This cap holds the lower end of a spring that draws a wafer prealigner's deck onto its levelling balls. It is fitted from below, onto a steel rod that hangs from the deck. Heights are from the rod's end.

- Rod: M4 from 3 mm up, with a 3 mm point below the thread.
- Spring: 8 mm inside, up to 12 mm outside. Its top is fixed at +17 mm. Slack, its lower end is at −21 mm; fitted, it must be at −13 mm, without measuring.
- The cap must start on the thread while the spring is slack.
- Base: a 15 mm well opens to 21 mm at −11.5 mm. That shoulder must catch the cap only if the deck lifts. Levelling shifts the cap by up to 1.8 mm sideways and 1.3 mm in height. The base ends at −16.5 mm, and nothing may stand below it.
- Load: 112 N in service, about 300 N in the crate.
- 120 a year, for a cleanroom.

A plain nut could not reach the rod past a slack spring: the spring's end is then 21 mm below the rod's, and the thread starts 3 mm higher still. The cap therefore has a sleeve 26 mm long, 2 mm more than those 24 mm, which goes up inside the spring. At 7.5 mm across it has 0.25 mm a side there.

Its bore is 13 mm deep with a flat floor. Tightened until the floor meets the rod's point, the cap puts the spring's end at −13 mm without measuring, 1.5 mm clear of the shoulder.

The head is 17 mm across. Shifted by 1.8 mm, it still cannot enter the 15 mm well, and it clears the 21 mm mouth. It is 2 mm thick and ends 1.5 mm inside the base. With 300 N spread evenly round its rim, it bends at 6 x 300 x 4.25 / (π x 7.5 x 2²) = 81 MPa.

It is turned in brass C360, which does not gall on the steel rod, and has a 3 mm key socket below.

The part in FreeCAD (millimetres):

```python
"""Spring cap. A sleeve nut that reaches up through its spring, and so starts on the rod while the spring is slack.
It tightens on the rod's end and stays clear of the base: only the spring loads the balls.
Z runs down, from the face of the head that carries the spring; fitted, that face is 13 below the rod's end."""

import FreeCAD as App
import Part
from FreeCAD import Vector
from math import cos, radians, sin, sqrt


def polar(r, angle):
    return (r * cos(radians(angle)), r * sin(radians(angle)))


def circle_of(r, count, start):
    return [polar(r, start + 360 * k / count) for k in range(count)]


PITCH = {2.5: 0.45, 3: 0.5, 4: 0.7, 5: 0.8, 6: 1}
KEY_SOCKET = 3
KEY_SOCKET_DEEP = 3.5
ROD_D = 4
SPRING_CAP_D = 17
SPRING_CAP_HEAD = 2
SLEEVE_D = 7.5
SLEEVE_LONG = 26
SLEEVE_THREAD = 11
SLEEVE_HOLE = 13


def hexagon(across_flats):
    return circle_of(across_flats / sqrt(3), 6, 0)


def bore(z, d, depth):
    return Part.makeCylinder(d / 2, depth, Vector(0, 0, z))


def key_socket(z):
    corners = [Vector(x, y, z - KEY_SOCKET_DEEP) for x, y in hexagon(KEY_SOCKET)]
    socket = Part.Face(Part.makePolygon(corners + corners[:1])).extrude(Vector(0, 0, KEY_SOCKET_DEEP))
    d, depth = KEY_SOCKET + 0.1, KEY_SOCKET_DEEP + 1
    tip = Part.makeCone(0, d / 2, 0.3 * d, Vector(0, 0, z - depth - 0.3 * d))
    return [socket, bore(z - depth, d, depth), tip]


r, sleeve = SPRING_CAP_D / 2, SLEEVE_D / 2

head = Part.makeCylinder(r, SPRING_CAP_HEAD)
head = head.makeChamfer(0.3, [e for e in head.Edges if e.CenterOfMass.z > SPRING_CAP_HEAD - 0.01])
stem = Part.makeCylinder(sleeve, SLEEVE_LONG, Vector(0, 0, -SLEEVE_LONG))
stem = stem.makeChamfer(0.5, [e for e in stem.Edges if e.CenterOfMass.z < 0.01 - SLEEVE_LONG])
part = head.fuse(stem).removeSplitter()

part = part.cut(bore(-SLEEVE_LONG, ROD_D - PITCH[ROD_D], SLEEVE_HOLE))
part = part.cut(bore(-SLEEVE_LONG, ROD_D, SLEEVE_THREAD))
for tool in key_socket(SPRING_CAP_HEAD):
    part = part.cut(tool)

result = part
Part.show(result)
```
